This shaft passes the torque from a gear wheel to the output gear in a rover's axle gearbox. Two are needed a year.

Datum: inner face of the first bearing, measured along the shaft.
- Two 684 bearings, bore 4, width 4, inner ring 5.6 across. Their facing sides lie at 0 and 24.0. The shaft slides in them and needs a little end float.
- Gear wheel: bore 6, width 6, lying from 8 to 14. It must not turn on the shaft at 0.91 N m.
- Output gear: 50 teeth, module 0.8, profile shift −0.3, from 15 to 23, centres 24.8 apart. The tooth force peaks at 190 N.
- A neighbouring gear passes from 1 to 7 and leaves a radius of 4.2 round the shaft's axis.
- Grease; many starts, stalls and reversals.

With 50 teeth and −0.3 shift at 24.8 mm centres, the pinion has 12 teeth and +0.3 shift, which also avoids undercut. Its root is only 8.1 mm across, so a separate pinion on a 6 mm seat would have a wall of 1 mm. I cut the teeth on the shaft itself.

The part is turned from 42CrMo4, hobbed, hardened to 50 HRC and ground on journals and seat. The teeth run from 14 to 23, and their end face is the shoulder that the wheel is pressed against. With 190 N on 8 mm of face the root sees about 120 MPa.

The wheel's seat is 6.03 mm. It needs only about 22 MPa of grip for 0.91 N m, which 0.03 mm of interference gives many times over. Beside it the shaft is 5.2 mm, which clears the passing gear by 1.6 mm and rubs only on the bearing's inner ring. The shoulders lie 23.6 apart, for 0.4 of float, and the journals are 3.992 so that they slide in.

The part in build123d (millimetres):

```python
"""Second pinion shaft, along z; the brief's datum, the inner face of the first bearing, lies at z = 10.5."""

import math
from functools import cache
from build123d import *

EDGE = 0.3
MODULE, SHIFT, BACKLASH = 0.8, 0.3, 0.06
PINION_TEETH = 12
CASE_FROM, CASE_SPLIT, CASE_WALL = 5, 34.5, 5.5
CASE_FLOOR = CASE_FROM + CASE_WALL
WHEEL_W = 6
SECOND_WHEEL_Y = 18.5
SECOND_TEETH_TO = 33.5
JOURNAL_D, SHAFT_D, SEAT_D, PRESS = 4, 5.2, 6, 0.03
JOURNAL_PLAY, END_FLOAT = 0.008, 0.4  # the pinion shafts slide in their 684 bearings (g6), and float between them
BEARINGS = {"684": (4, 5.6, 9, 4), "688": (8, 10.6, 16, 5), "6800": (10, 12.9, 19, 5), "6805": (25, 28.8, 37, 7)}  # bore, inner ring, outside, width
CUT = Mode.SUBTRACT
Z = Vector(0, 0, 1)


def polar(radius, degrees):
    return radius * math.cos(math.radians(degrees)), radius * math.sin(math.radians(degrees))


def profile(plane, *corners):
    """A polygon; a third number rounds that corner."""
    with BuildSketch(plane) as sketch:
        Polygon(*[corner[:2] for corner in corners], align=None)
        for x, y, *radius in corners:
            if radius:
                fillet(sketch.vertices().sort_by_distance((x, y, 0))[0], radius[0])
    return sketch.sketch


def stepped(start, *steps, edge=EDGE):
    """The (radius, z) line of a turned outside from z = start through (diameter, z) steps, its outer corners broken."""
    line = []
    for k, (d, end) in enumerate(steps):
        before, after = steps[k - 1][0] if k else 0, steps[k + 1][0] if k + 1 < len(steps) else 0
        line += [(d / 2 - edge, start), (d / 2, start + edge)] if d - before > 2 * edge else [(d / 2, start)]
        line += [(d / 2, end - edge), (d / 2 - edge, end)] if d - after > 2 * edge else [(d / 2, end)]
        start = end
    return line


def section(line):
    """Half the section of a solid of revolution about z."""
    return profile(Plane.XZ, (0, line[0][1]), *line, (0, line[-1][1]))


def tip_diameter(teeth, shift):
    return MODULE * (teeth + 2 + 2 * shift)


def tooth_gaps(teeth, shift, z):
    """What the hob takes from a blank: involute teeth of 20 degrees, one of them centred on +x."""
    pitch, pressure = MODULE * teeth / 2, math.radians(20)
    base, root, tip = pitch * math.cos(pressure), pitch - MODULE * (1.25 - shift), tip_diameter(teeth, shift) / 2 + 0.1
    thick = MODULE * (math.pi / 2 + 2 * shift * math.tan(pressure)) - BACKLASH
    involute = lambda a: math.tan(a) - a
    half = lambda r: math.degrees(thick / 2 / pitch + involute(pressure) - involute(math.acos(min(base / r, 1))))
    foot, step = max(base, root), 360 / teeth
    radii = foot, (2 * foot + tip) / 3, tip
    edges = []
    for k in range(teeth):
        left, right = [polar(r, k * step + half(r)) for r in radii], [polar(r, (k + 1) * step - half(r)) for r in radii]
        floor = [left[0], *([polar(root, k * step + half(root)), polar(root, (k + 1) * step - half(root))] if root < base else []), right[0]]
        edges += [Edge.make_line(polar(tip, k * step - half(tip)), left[2]), Edge.make_three_point_arc(*left[::-1]), *map(Edge.make_line, floor, floor[1:]), Edge.make_three_point_arc(*right)]
    return Pos(0, 0, z) * Face(Wire.make_circle(tip + 1), [Wire(edges)])


PINION_D = tip_diameter(PINION_TEETH, SHIFT)


def pinion_shaft_line(wheel_y, teeth_to):
    journal = BEARINGS["684"][3] - 0.2
    return stepped(CASE_FLOOR - journal, (JOURNAL_D - JOURNAL_PLAY, CASE_FLOOR), (SHAFT_D, wheel_y), (SEAT_D + PRESS, wheel_y + WHEEL_W), (PINION_D, teeth_to), (SHAFT_D, CASE_SPLIT - END_FLOAT),
                   (JOURNAL_D - JOURNAL_PLAY, CASE_SPLIT + journal), edge=0.2)


def pinion_shaft(wheel_y, teeth_to):
    with BuildPart() as shaft:
        revolve(section(pinion_shaft_line(wheel_y, teeth_to)), Axis.Z)
        extrude(tooth_gaps(PINION_TEETH, SHIFT, wheel_y + WHEEL_W), teeth_to - wheel_y - WHEEL_W, dir=Z, mode=CUT)
    return shaft.part


@cache
def make_second_pinion_shaft():
    return pinion_shaft(SECOND_WHEEL_Y, SECOND_TEETH_TO)


result = make_second_pinion_shaft()
```
